Design the idle wheel that guides a pool cleaner's track. Measure along the axle from the track's middle plane, outward positive, in mm.

The track is 32 wide and its inner face runs 38 from the axle. Lugs 10 wide and 3.2 high stand along its middle, pointing inward. The wheel turns on two plastic ball bearings on a fixed stub: 17 x 26 x 5 at −16 to −11, and 15 x 24 x 5 at +6.4 to +11.4. Each goes in from its own end.

The side frame's face is at −17.5 and the track guard at +17.5. One screw head, 6.6 across, stands 2.9 proud of that frame, with its middle 26.5 from the axle. A retaining cap, 26.8 across, starts at +11.9 and ends at +16.

Normal speed is under 30 rpm. A jammed track can load the wheel with 170 N. It works in chlorinated water and dries in the sun. Quantity: 200,000 a year.

The lugs need a way round, so the tread has a middle groove 13 mm wide and 3.7 mm deep. The track runs on four ribs, each 3 mm wide, and the drum between them stays thin enough to mould well.

Bearing seats are 0.04 mm under the rings' outside, for a light grip, with a lead-in at each mouth. Each seat ends in a shoulder, so the two bearings fix the wheel along the stub.

Seven tapering spokes, 13 mm deep along the axle at the drum and 4.5 mm at the hub, carry the load from drum to hub. Triangular eyes at their roots and a relief behind them remove thick plastic that would sink. The hub's outer end rises as a ring round the retaining cap, and the wheel ends 1 mm short of the side frame.

ASA suits the sun and water. At this number it is injection moulded, with each half of the mould forming one bearing seat. The grooves between the tread's ribs would lock the wheel in those halves, so slides that open sideways form the tread.

The part in FreeCAD (millimetres):

```python
"""Wheel. About Z, with z = 0 in the track's middle and the spokes outward. A ball bearing is pressed into each end of the hub."""

import math
import FreeCAD as App
import Part
from FreeCAD import Vector

FIT = 0.04  # a light grip on the bearings' outer rings, measured on the diameter
TRACK_IN = 176
TRACK_WIDTH = 32
TRACK_MID = TRACK_IN + TRACK_WIDTH / 2
LUG_HEIGHT = 3.2
WHEEL_R = 38
WHEEL_SPOKES = 7
STUB_END = 203.4
BEARING_WIDTH, ROOT_BEARING, CAP_BEARING = 5, (17, 26), (15, 24)  # bore and outside of sizes 6803 and 6802
ROOT_BEARING_X, CAP_BEARING_X = TRACK_IN, STUB_END - BEARING_WIDTH


def slope(degrees):
    return math.tan(math.radians(degrees))


def contour(points, z, inset=0.0):
    """A closed counterclockwise outline at height z through corners (x, y) or (x, y, radius), moved inward by inset."""
    spots = [Vector(p[0], p[1], z) for p in points]
    corners = []
    for k, here in enumerate(spots):
        come = (here - spots[k - 1]).normalize()
        go = (spots[(k + 1) % len(spots)] - here).normalize()
        left = Vector(-come.y - go.y, come.x + go.x, 0)
        here = here + left * (inset / (1 + come.dot(go)))
        if len(points[k]) > 2:
            radius = points[k][2] - inset * math.copysign(1, come.cross(go).z)
            half = math.acos(come.dot(go)) / 2
            run = radius * math.tan(half)
            middle = here + (go - come).normalize() * (radius * (1 / math.cos(half) - 1))
            corners.append((here - come * run, middle, here + go * run))
        else:
            corners.append((here,))
    edges = []
    for corner, following in zip(corners, corners[1:] + corners[:1]):
        if len(corner) > 1:
            edges.append(Part.Arc(*corner).toShape())
        edges.append(Part.LineSegment(corner[-1], following[0]).toShape())
    return Part.Wire(edges)


def pad(points, start, end, draft):
    """An outline extruded along Z; with draft it narrows from start to end."""
    return Part.makeLoft([contour(points, start), contour(points, end, abs(end - start) * slope(draft))], True, True)


def turned(profile):
    """A profile of (radius, height), revolved about Z."""
    points = [Vector(r, 0, z) for r, z in profile]
    face = Part.Face(Part.makePolygon(points + points[:1]))
    return face.revolve(Vector(0, 0, 0), Vector(0, 0, 1), 360)


def polar(radius, degrees):
    return radius * math.cos(math.radians(degrees)), radius * math.sin(math.radians(degrees))


def wheel_relief():
    """Behind the spokes, where they meet the hub."""
    top = STUB_END - TRACK_MID - 0.9
    return turned([(14, 0), (24, 0), (19.5, top), (14, top)])


def bearing_pocket(size, mouth, floor, fit):
    """The seat of a bearing's outer ring, fit wider than the ring, with a lead-in from its mouth."""
    r = (size[1] + fit) / 2
    return turned([(0, mouth), (r + 0.4, mouth), (r, floor + math.copysign(2.9, mouth - floor)), (r, floor), (0, floor)])


half, drum, web = TRACK_WIDTH / 2, WHEEL_R - LUG_HEIGHT - 0.5, 2
ribs = [(-half - 0.5, -13.5), (-9.5, -6.5), (6.5, 9.5), (13, half)]
tread = [p for a, b in ribs for p in ((drum, a - 0.1), (WHEEL_R - 0.03, a), (WHEEL_R - 0.03, b), (drum, b + 0.1))][1:-1]
root, cap, face = ROOT_BEARING_X + BEARING_WIDTH - TRACK_MID, CAP_BEARING_X - TRACK_MID, STUB_END - TRACK_MID - 0.4

rim = turned([(drum - 2.1, ribs[0][0]), *tread, (drum - 2.6, half), (drum - 2.9, web)])
hub = turned([(12.3, -half - 0.5), (15.1, -half - 0.5), (15.4, face - 0.5), (16.1, face - 0.5), (16, half - 0.5), (14, half - 0.5), (13.8, face),
              (10.9, face), (11, cap - 2.2), (12.05, cap - 2.2)])
hub = hub.cut([bearing_pocket(ROOT_BEARING, -half - 0.5, root, -FIT), bearing_pocket(CAP_BEARING, face, cap, -FIT)])

step = 360 / WHEEL_SPOKES
star = [p for k in range(WHEEL_SPOKES) for p in (polar(34, k * step - 1.2), polar(34, k * step + 1.2), (*polar(9, (k + 0.5) * step), 11))]
eye = pad([(16.8, -2.6, 0.4), (22.4, 0, 0.4), (16.8, 2.6, 0.4)], web - 1, half, -0.5)
eyes = [eye.rotated(Vector(0, 0, 0), Vector(0, 0, 1), k * step) for k in range(WHEEL_SPOKES)]
spokes = pad(star, web, half - 1, 0.5).common(Part.makeCylinder(drum - 1.5, half))
spokes = spokes.cut([Part.makeCylinder(14.5, half), wheel_relief(), *eyes])

result = rim.multiFuse([hub, spokes]).removeSplitter()
Part.show(result)
```
